- Grips a glass tube in a turning steel hub, and lets go when a ring is slackened by 60 degrees.
- Datum: the hub's end face, positive outward; sizes in mm.
- Hub: cone with 30 degrees of half-angle, 28 across at the datum, narrowing to a 22.5 bore.
- Tube: 22 h9, with a groove 21.4 across and 2.5 wide, centred at +1.
- The ring's shoulder presses from +4 with about 280 N. Its thread has 3 mm pitch.
- Must carry 0.5 Nm from hub to tube, and keep the tube from sliding out when 30 N hangs on it at 44 degrees.
- Glass must not be scratched. Acetone and ethanol vapour.
- 3,000 pieces a year.

A slit ring of POM does this in one piece: it is springy, slides well in the cone and does not scratch glass.

The outside follows the hub's 30 degree cone for 3 mm and then stands out 4 mm to meet the ring. Sixty degrees of the ring move it 0.5 mm, which changes the radius by 0.5 x tan 30° = 0.29 mm, close to the groove's 0.3 depth. A slit lets the circumference change by the 1.8 mm this takes; closed, it is still 2.2 wide.

Inside, a bead 1.6 wide enters the groove and holds the tube against the flask's pull of 30 x sin 44° = 21 N.

With friction of 0.2, the 280 N push squeezes the tube with about 280 / tan 41° = 320 N. That carries 320 x 0.2 x 11 = 0.7 Nm, against the 0.5 asked; a torque test should confirm it. The shape is injection-moulded.

The model, in OpenSCAD:

```openscad
// Tube insert. The cone closes the slit ring on the vapour tube, and its bead enters the tube's groove. Drawn closed.
// The hub's axis is Z, positive outward, and its end face, the datum, lies at z = 78.

$fn = 96;
eps = 0.01;

TUBE_D = 22;
TUBE_GROOVE_D = 21.4;
BEAD_X = 79;
HUB_X = [-44, 78];
CONE_D = 28;
CONE_ANGLE = 30;
RING_SHOULDER = 82;

HUB_BORE = TUBE_D + 0.5;
CONE_X = HUB_X[1] - (CONE_D - HUB_BORE) / 2 / tan(CONE_ANGLE);

tip = CONE_X + 1.7;
r = TUBE_D / 2;

SLIT = [8, 2.2];    // length along X, width at the tip
SLIT_DRAFT = 1;

// The slit through one side of the ring, narrowing towards the shoulder.
module slit() {
    height = RING_SHOULDER - tip;
    low = SLIT[1] / 2 + eps * tan(SLIT_DRAFT);
    high = SLIT[1] / 2 - (height + eps) * tan(SLIT_DRAFT);
    translate([r + 1 - SLIT[0] / 2, 0, tip])
        rotate([90, 0, 90])
            linear_extrude(SLIT[0])
                polygon([[-low, -eps], [low, -eps], [high, height + eps], [-high, height + eps]]);
}

difference() {
    rotate_extrude()
        polygon([
            [r, tip],
            [HUB_BORE / 2 + 1.7 * tan(CONE_ANGLE), tip],
            [CONE_D / 2, HUB_X[1]],
            [CONE_D / 2 + 0.1, RING_SHOULDER],
            [r + 0.5, RING_SHOULDER],
            [r, RING_SHOULDER - 1],
            [r - 0.05, BEAD_X + 0.8],
            [TUBE_GROOVE_D / 2, BEAD_X],
            [r - 0.05, BEAD_X - 0.8]
        ]);
    slit();
}
```
